Close the rear end of a round pressure hull, permanently and watertight. x = 0 is the front face of the closure's rim, x aft, radii from the hull's axis.

The 6061 tube is 210 mm outside and 205 mm inside. Its full diameter ends at x = -10; a turned end, 207.4 mm across, goes on to x = -6. Equipment inside reaches back to x = -3.8.

The closure also locates the hull. A support below has a slot from x = -0.3 to 8.3, with its floor at radius 120. The slot's front wall rises to radius 111 and its rear wall to 113. A key in the middle, 11.6 mm wide, rises to radius 114 and must stop the hull rolling. Outside pressure is 0.1 MPa at 10 m. One is needed each year.

The closure must weld to a 6061 tube, so it is 6061 too, turned from both sides.

Welding a thin tube straight to a thick plate heats the two unevenly. A neck 10 mm long brings the joint out to where both walls match. Its mouth is bored to 207.6 mm, so the tube's turned end enters with 0.2 mm of play and centres itself.

The plate is 8 mm thick. Over the 205 mm bore it sees 1.24 × 0.1 × (102.5/8)² = 20 MPa, low even for metal softened by welding. It starts at x = 0, so it clears the equipment by 3.8 mm.

The plate runs out into a rim 238 mm across, 1 mm above the slot's floor and caught by both walls. A 5 mm radius blends rim into neck. The notch at the bottom is milled 12 mm wide and 7 mm deep: 0.2 mm of play each side of the key, and 2 mm above it, so the key locates but never carries the hull.

CAD program (build123d, mm):

```python
"""Rear closure. A plate with a weld neck, which blends into the rim.

The brief's x is z here: it runs aft from the front face of the rim. y is up.
"""

from build123d import *

HULL_D = 210
HULL_BORE = 205
RIM_D = 238
CLOSURE_T = 8
REAR_NECK_L = 10
LAP_D = 207.6
LAP_L = 4
REAR_BLEND = 5
NOTCH_W = 12
NOTCH_H = 7
NOTCH_R = 3
CUT = Mode.SUBTRACT

r, socket = RIM_D / 2, LAP_L + 0.2 - REAR_NECK_L
with BuildPart() as closure:
    with BuildSketch(Plane.XZ) as section:
        Polygon((0, 0), (HULL_BORE / 2, 0), (HULL_BORE / 2, socket), (LAP_D / 2, socket), (LAP_D / 2, -REAR_NECK_L), (HULL_D / 2, -REAR_NECK_L), (HULL_D / 2, 0), (r, 0), (r, CLOSURE_T), (0, CLOSURE_T), align=None)
        fillet(section.vertices().sort_by_distance((HULL_D / 2, 0, 0))[0], REAR_BLEND)
        chamfer(section.vertices().group_by(Axis.X)[-1], 1)
    revolve(axis=Axis.Z)
    with BuildSketch():
        with Locations((0, -r)):
            RectangleRounded(NOTCH_W, 2 * NOTCH_H, NOTCH_R)
    extrude(amount=CLOSURE_T, mode=CUT)

result = closure.part
```
